A wall light's shade turns on two fixed steel journals, 14.8 mm in diameter, each standing out from a painted steel ear, and this part runs between journal and shade. Measured from the ear's face, the shade's end wall must run from 1.0 to 1.8 mm, with a 17.4 mm hole before painting; a friction washer of 17.4 mm bore and 24 mm outside diameter follows, from 1.8 to 3.8 mm, and needs centring without its far face being obstructed. The part is pressed to the ear by 35 N at one end of the light, carries about 11 N across the axis and slides dry and slowly indoors, adding a steady drag; two per light make 40,000 a year.

Dry sliding on steel and paint suits nylon, and a flanged bush in PA6 is moulded in one shot with no undercut. The 1 mm flange keeps the shade's end wall off the ear. It is 24 mm across, as wide as the washer, so 35 N spreads over about 276 mm², or 0.13 MPa.

The bore is 15 mm, 0.1 mm clear of the journal all round. The sleeve is 17.2 mm outside and passes the 17.4 mm hole even after painting. Its wall is 1.1 mm, close to the flange's thickness, so the piece cools evenly.

The sleeve stands 2.6 mm beyond the flange. It reaches through the end wall and most of the washer, which it centres, but ends 0.2 mm short of the washer's far face, so the spring force goes through the washer. Chamfers of 0.3 mm at its end ease it into the hole and onto the journal.

The model, in OpenSCAD:

```openscad
// Cap bearing. The flange lies between ear and cap; the sleeve stands in the cap's hole.

$fn = 96;

// the bearing's sleeve passes the cap and centres the friction washer
BEARING_BORE = 15;
BEARING_D = 17.2;
BEARING_L = 2.6;
FLANGE_T = 1; // the bearing's flange parts cap and ear
WASHER_D = 24;
EDGE = 0.3; // broken edges

module cap_bearing() {
    top = FLANGE_T + BEARING_L;

    rotate_extrude()
        polygon([
            [BEARING_BORE / 2, 0],
            [WASHER_D / 2, 0],
            [WASHER_D / 2, FLANGE_T],
            [BEARING_D / 2, FLANGE_T],
            [BEARING_D / 2, top - EDGE],
            [BEARING_D / 2 - EDGE, top],
            [BEARING_BORE / 2 + EDGE, top],
            [BEARING_BORE / 2, top - EDGE]
        ]);
}

cap_bearing();
```
